Four upright corners of a conveyor robot's two end walls need a smooth outer cover, 240 a year, ideally all alike. Take the middle of a wall's inner face as datum, x outward through the wall, y to the side, z up. The body's outline is at x = 123 and y = 325, with a corner radius of 100 mm, and the wall is 774 mm high. The inner face is a 1.5 mm sheet that ends at y = 323.5; M4 screws come through it at y = 314.5, z = ±123 and ±367, and must find their nuts in the cover. Outside, a panel covers the middle up to y = 80, with M4 studs at y = 68, z = 0 and ±340. The cover goes on last, from outside; in one wall it must pass screw heads that reach y = 310, at z = -319 to -275 and 289 to 333.

One sheet can make the outer face, the round corner, the side and a return flange for the screws. I use 1.5 mm DC01: laser-cut, flanged on the brake, and then bent there to 100 mm outside in 30 steps of 3°, about 5 mm apart. Rolls won't do: the flange stands 16 mm high only 20 mm from where the curve starts, so a top roll over 41 mm thick would strike it, and a thinner one would bow over this length. Bending in steps needs no tool of its own, which suits 240 a year, and its facets leave the true curve by less than 0.04 mm.

The outer face starts at y = 56, so the middle panel laps it by 24 mm and hides the edge. Three 6.5 mm holes give the M4 studs some play. The return flange lies behind the inner sheet and is 17.5 mm deep, enough for four clinch nuts in 5.4 mm holes.

As the cover goes on, the flange would catch on the screw heads, so it has two notches, 66 mm high, which clear it back to y = 312.5. The heads aren't at equal heights above and below the middle, but I centre both notches at z = ±304 and make them long enough for either. The piece is then symmetrical, and turned upside down it fits the opposite corner.

The part in CadQuery (millimetres):

```python
"""Wall cover. One rounded corner of a wall; turned upside down it is the other."""

import cadquery as cq

HALF_L, HALF_W, CORNER_R = 475, 325, 100
SHEET_T = 1.5
CLINCH_HOLE = 5.4  # M4
FRAME_TOP = 350
DECK_T = 6
DECK_TOP = FRAME_TOP + DECK_T
WALL_X, WALL_TOP = 352, 1130
WALL_H, WALL_T = WALL_TOP - DECK_TOP, HALF_L - WALL_X
COVER_EDGE = 56
RETURN_Y = 307.5
RETURN_NOTCH, RETURN_NOTCH_Z = (10, 66), 304  # passes the screw heads in one wall
STUD_Y = 68
STUD_ROWS = (-340, 0, 340)
STUD_HOLE = 6.5
SKIN_SCREW_Y, SKIN_ROWS = 314.5, (-367, -123, 123, 367)
SIDES = (-1, 1)  # below and above the middle

cover = (
    cq.Workplane("XY")
    # outer face
    .moveTo(WALL_T, COVER_EDGE)
    .lineTo(WALL_T, HALF_W - CORNER_R)
    .tangentArcPoint((WALL_T - CORNER_R, HALF_W), relative=False)
    .lineTo(3 * SHEET_T, HALF_W)
    .tangentArcPoint((SHEET_T, HALF_W - 2 * SHEET_T), relative=False)
    .lineTo(SHEET_T, RETURN_Y)
    # inner face
    .lineTo(2 * SHEET_T, RETURN_Y)
    .lineTo(2 * SHEET_T, HALF_W - 2 * SHEET_T)
    .tangentArcPoint((3 * SHEET_T, HALF_W - SHEET_T), relative=False)
    .lineTo(WALL_T - CORNER_R, HALF_W - SHEET_T)
    .tangentArcPoint((WALL_T - SHEET_T, HALF_W - CORNER_R), relative=False)
    .lineTo(WALL_T - SHEET_T, COVER_EDGE)
    .close()
    .extrude(WALL_H / 2, both=True)
)

stud_holes = (
    cq.Workplane("YZ", origin=(WALL_T, 0, 0))
    .pushPoints([(STUD_Y, z) for z in STUD_ROWS])
    .circle(STUD_HOLE / 2)
    .extrude(-SHEET_T)
)
skin_holes = (  # for clinch nuts
    cq.Workplane("YZ", origin=(SHEET_T, 0, 0))
    .pushPoints([(SKIN_SCREW_Y, z) for z in SKIN_ROWS])
    .circle(CLINCH_HOLE / 2)
    .extrude(SHEET_T)
)
notches = (
    cq.Workplane("YZ", origin=(SHEET_T, 0, 0))
    .pushPoints([(RETURN_Y, k * RETURN_NOTCH_Z) for k in SIDES])
    .rect(*RETURN_NOTCH)
    .extrude(SHEET_T)
    .edges("|X")
    .fillet(3)
)

result = cover.cut(stud_holes).cut(skin_holes).cut(notches)
```
